- A rover's wheel arm turns on a shaft 31 mm above the floor plate. At 20° either way, a metal lug on the shaft must land softly.
- The lug is 8 mm thick along the shaft. At the end of its swing its flat sole lies level, 28 mm below the shaft's axis, and its flat part ends 23 mm out from under that axis.
- The stop goes on the floor, centred under the lug's thickness and about 20 mm out from the axis.
- Worst load: 15 N·m on one arm. Gears bring both arms to their stops together, so each stop takes half, about 18 mm out: 7.5 / 0.018 = 420 N.
- Dry dust, room temperature, some grease from the gears near by.
- Twenty a year.

The gap between floor and sole is 31 − 28 = 3 mm, so a pad cut from 3 mm sheet sets the stop angle without any machining. NBR stands the grease. A laser cuts the outline, and twenty pads a year need no die.

The pad is 8 mm wide, like the lug, and 14 mm long with 1 mm corners. Centred 20 mm out, it reaches from 13 to 27 mm, and the flat sole covers it as far as 23. The contact is about 8 × 10 = 80 mm², so 420 N press with 5.2 MPa. I expect the rubber to give a millimetre or more at that load, which softens the blow but lets the arm pass 20° by a few degrees; this is to be tested. The flat underside is glued to the floor, so no screw head can meet the lug.

CAD program (CadQuery, mm):

```python
"""Stop pad."""

import cadquery as cq

PAD = 3


def make_stop_pad():
    return (
        cq.Workplane("XY")
        .rect(8, 14)
        .extrude(-PAD)
        .edges("|Z")
        .fillet(1)
    )


result = make_stop_pad()
```
